Taper gibs set the play of a sliding ram, and their faces need a lining with low friction. Six gibs, each 63 mm wide and 560 mm long, and two fixed faces of a cheek 64 mm wide get the same piece. The ram's way is 60 mm wide at the narrowest of these places, and the lining fills a 2 mm gap. A 6 mm hole brings oil to the exact middle of each face. The worst cutting force presses 9.5 kN on one lining, at sliding speeds of up to 9 m/min. With eight in each machine, 240 a year are used.

The gibs enter from above and from below, so a liner that has a right way up would sooner or later be bonded wrongly. I give it a groove that looks the same when the piece is turned end for end: a zigzag 6 mm wide, 18 mm to each side, which crosses the middle just where the oil comes in.

The liner is PTFE, cut from 2 mm strip with an etched back for bonding. It is 58 mm wide, so that it stays inside the 60 mm way and no edge curls up beside it, and 560 mm long, like the gib. Less the groove, about 29,000 mm² carries the load, which makes 0.3 MPa.

The groove ends 30 mm before each end and leaves 8 mm at the sides. That land keeps the oil in.

The model, in CadQuery:

```python
"""Gib liner. On each gib, and twice on the solid cheek; the oil enters at its groove's middle"""

import cadquery as cq

SIDES = (1, -1)
LINER = 2
GIB_LONG = 560
OIL_GROOVE = (6, 100)


def row(count, pitch, centre=0):
    return [centre + (k - (count - 1) / 2) * pitch for k in range(count)]


def plate(size, r):
    return cq.Workplane("XY").box(*size, centered=(True, True, False)).edges("|Z").fillet(r)


GIB_LINER = (58, GIB_LONG, LINER)


def zigzag(ys, swing):
    """An oil groove that wanders across a liner."""
    middle = [((-1) ** k * swing, y) for k, y in enumerate(ys)]
    points = [(x + s * OIL_GROOVE[0] / 2, y) for s in SIDES for x, y in middle[::s]]
    return cq.Workplane("XY").polyline(points).close().extrude(LINER).edges("|Z").fillet(1.5)


liner = plate(GIB_LINER, 3).cut(zigzag(row(6, OIL_GROOVE[1]), 18))

result = liner
```
